- Holds the lower, fixed end of a robot's vertical ball screw. Peak thrust is 480 N, up or down.
- Datum: screw axis, z = 0 on the forearm's top face.
- Forearm: M4 threads at x = ±9, y = ±26; 5 mm dowels standing up at x = 0, y = ±26. Between y = ±20.5 its top is open, for the screw's pulley and belt.
- Bearings: two angular-contact bearings, 12 × 28 × 8, stacked with their upper face at z = 39. A cap plate presses on their outer rings, by M3 screws at x, y = ±14.5.
- A locknut, 22 outside, turns directly under the bearings.
- A vertical bar stands against the plane x = −19, with M3 screws at z = 14, y = ±8.
- Room: 38 mm to either side of the axis; forward of it 30 within y = ±19, and 20 beyond, where the tool's lines rise. At the foot of the stroke an energy chain comes down to z = 15 at y = −21 to −36, from x = 9 forward.
- Needed: 300 a year.

The bearings must sit square and in one place, so the housing is milled from 6061 with its seat, foot and bar face in one piece. At this volume a casting would still need all of those cuts.

A 38 mm square block stands on a foot 8 mm thick and 62 mm wide. The foot's ends carry the M4 screws clear of the block, with the two dowel holes between them. The foot bridges the opening in the forearm: half the thrust, 240 N, acts at the block's face, 7 mm from the screws, and bends the 38 × 8 mm section to 4 MPa.

The 28 mm seat is 15.6 mm deep and ends on a lip. The 23 mm bore below leaves 0.5 mm round the locknut. Downward thrust on the lip is 480 N on 200 mm², or 2.4 MPa.

The top is at z = 38.6, so the bearings stand 0.4 mm proud and the cap grips them before it can touch the housing. Four M3 threads in the corners take the cap, and two more in the rear face hold the bar. The seat has a lead-in.

The model, in build123d:

```python
"""Screw housing."""

import math
from functools import cache
from build123d import *

FIT = 0.04
STAND_OFF = 0.4  # a cap bears on its bearing and stands this far off the housing: a pair of rings may be 0.24 under its width
FORE_H = 100
TOWER_BACK = 203
TOWER_TOP = 552
TOP_PLATE_T = 11
SEAM_BAR_T = 6
SEAM_BAR_FROM = 108
SCREW_X = 228
SCREW_HOUSING_H = 39
TOP_PLATE_H = TOWER_TOP - TOP_PLATE_T
CUT = Mode.SUBTRACT
PITCH = {3: 0.5, 4: 0.7, 5: 0.8, 6: 1, 8: 1.25, 10: 1.5}
CLEAR = {3: 3.4, 4: 4.5, 5: 5.5, 6: 6.6, 8: 9, 10: 11}
SINK = {3: 6.5, 4: 7.5, 5: 9, 6: 10.5}
DOWNWARD = (Align.CENTER, Align.CENTER, Align.MAX)


def corners(dx, dy, x=0, y=0):
    return [(x + i * dx, y + j * dy) for i, j in ((1, 1), (-1, 1), (-1, -1), (1, -1))]


def both_sides(*points):
    return [(x, side * y) for x, y in points for side in (1, -1)]


def facing(way, points):
    """Places on a face that looks the given way; a hole or a screw goes in against it."""
    return [Location(Plane(point, z_dir=way)) for point in points]


def above(points, z):
    return [Pos(x, y, z) for x, y in points]


def raised(places, by):
    return [place * Pos(0, 0, by) for place in places]


def within(frame, places):
    return [frame * place for place in places]


def path(points, closed=False):
    """Lines through (x, y) or (x, y, radius) corners."""
    spots, runs = [Vector(p[0], p[1]) for p in points], []
    for i, point in enumerate(points):
        here = spots[i]
        if len(point) < 3:
            runs.append((here, None, here))
            continue
        back, ahead = (spots[i - 1] - here).normalized(), (spots[(i + 1) % len(spots)] - here).normalized()
        half = math.radians(back.get_angle(ahead)) / 2
        leg = point[2] / math.tan(half)
        runs.append((here + back * leg, here + (back + ahead).normalized() * (point[2] / math.sin(half) - point[2]), here + ahead * leg))
    edges = []
    for i, (start, middle, end) in enumerate(runs):
        if middle is not None:
            edges.append(Edge.make_three_point_arc(start, middle, end))
        following = runs[(i + 1) % len(runs)][0]
        if (closed or i < len(runs) - 1) and (following - end).length > 1e-6:
            edges.append(Edge.make_line(end, following))
    return edges


def polygon(points):
    return Face(Wire(path(points, closed=True)))


def oblong(x0, x1, y0, y1, r=0):
    return polygon([(x, y, r) if r else (x, y) for x, y in ((x0, y0), (x1, y0), (x1, y1), (x0, y1))])


def square(size, r=0, x=0, y=0):
    return oblong(x - size / 2, x + size / 2, y - size / 2, y + size / 2, r)


def layer(sketch, start, end, mode=Mode.ADD, plane=Plane.XY):
    """Extrudes one outline, or several, between two levels."""
    faces = sketch if isinstance(sketch, list) else [sketch]
    extrude([plane.offset(start) * face for face in faces], amount=end - start, dir=plane.z_dir, mode=mode)


def bore(places, d, depth):
    with Locations(*places):
        Cylinder(d / 2, depth, align=DOWNWARD, mode=CUT)


def seat(places, d, depth):
    """A bore with a lead-in."""
    bore(places, d, depth)
    with Locations(*places):
        Cone(d / 2 - 0.5, d / 2 + 0.5, 1, align=DOWNWARD, mode=CUT)


def drill(places, d, depth):
    """A blind hole that ends in the drill's point."""
    bore(places, d, depth)
    with Locations(*raised(places, -depth)):
        Cone(0, d / 2, d / 2 / math.tan(math.radians(70)), align=DOWNWARD, mode=CUT)


def tap(places, m, depth):
    """A blind thread, drilled a little deeper than it is tapped."""
    drill(places, m - PITCH[m], depth + 1.6 * PITCH[m])
    bore(places, m, depth)


def clear(places, m, depth, sunk=0):
    """A screw's clearance hole, with a counterbore if it is sunk."""
    bore(places, CLEAR[m], depth)
    if sunk:
        bore(places, SINK[m], sunk)


MIDDLE = [(0, 0)]
SCREW_HOUSING_BOLTS = corners(9, 26)
SCREW_CAP_BOLTS = corners(14.5, 14.5)
SCREW_HOUSING_DOWELS = both_sides((0, 26))
SEAM_BAR_BOLTS = both_sides((SEAM_BAR_FROM + 6, 8), (TOP_PLATE_H + 5, 8))  # height, y
BEHIND = (-1, 0, 0)


def at_level(places, datum, x=0):
    """The same places, seen from a piece whose origin lies at that height."""
    return within(Pos(-x, 0, -datum), places)


HOUSING_W, HOUSING_FOOT_T = 2 * (SCREW_X - TOWER_BACK - SEAM_BAR_T), 8


def seam_bar_bolts(pairs, x):
    return facing(BEHIND, [(x, y, z) for z, y in pairs])


@cache
def make_screw_housing():
    with BuildPart() as housing:
        top, half = SCREW_HOUSING_H - STAND_OFF, HOUSING_W / 2
        layer(oblong(-half, half, -31, 31, 6), 0, HOUSING_FOOT_T)
        layer(square(HOUSING_W, 3), HOUSING_FOOT_T, top)
        seat(above(MIDDLE, top), 28, 16 - STAND_OFF)
        bore(above(MIDDLE, top), 23, top)
        clear(above(SCREW_HOUSING_BOLTS, HOUSING_FOOT_T), 4, HOUSING_FOOT_T)
        bore(above(SCREW_HOUSING_DOWELS, HOUSING_FOOT_T), 5 + FIT / 2, HOUSING_FOOT_T)
        tap(above(SCREW_CAP_BOLTS, top), 3, 7)
        tap(at_level(seam_bar_bolts(SEAM_BAR_BOLTS[:2], -half), FORE_H), 3, 7)
    return housing.part


result = make_screw_housing()
```
